Under a monitor's mains board lies the earthed steel floor of its chassis, 7 mm away. Leads and solder stick out below the board at up to 340 V peak. If the board is bent, or a scrap of wire falls in, nothing may connect the two. IEC 62368-1 applies.

The board is 96 x 86 mm with 2 mm corners. It stands on four metal posts of 4.2 mm diameter, at (±43, ±38) from its centre, which are already in the floor when this part goes in. On two sides the flat floor ends 1 mm outside the board's edge, where a bend begins.

It gets warm, so it must neither sag nor feed a flame. The volume is 100,000 a year.

A sheet stuck to the floor does this with hardly any height. Flame-retardant polycarbonate film (V0) stays stiff when warm.

It is 0.5 mm thick, above the 0.4 mm that the standard asks of a single sheet as reinforced insulation. Of the 7 mm below the board, 6.5 mm stay free for leads.

The outline is the board's own, 96 x 86 mm with 2 mm corners, so every lead has film under it. A larger sheet would soon climb the floor's bends and lift.

Four 4.6 mm holes slip over the posts with 0.2 mm all round. The posts locate the sheet as it is stuck down, and only a narrow ring of steel stays bare. As a flat piece of one thickness it is cut from self-adhesive film by a steel-rule die.

The part in CadQuery (millimetres):

```python
"""Insulating film."""

import cadquery as cq

FILM_T = 0.5
BOARDS = {"power": (96, 86)}
BOARD_HOLES = {name: [(i * (w / 2 - 5), j * (h / 2 - 5)) for i in (-1, 1) for j in (-1, 1)] for name, (w, h) in BOARDS.items()}

size = (*BOARDS["power"], 2)
t = FILM_T
places = BOARD_HOLES["power"]
d = 4.6

result = (
    cq.Workplane("XY")
    .box(size[0], size[1], t, centered=(True, True, False))
    .edges("|Z")
    .fillet(size[2])
    .faces(">Z")
    .workplane(origin=(0, 0, t))
    .pushPoints(places)
    .hole(d)
)
```
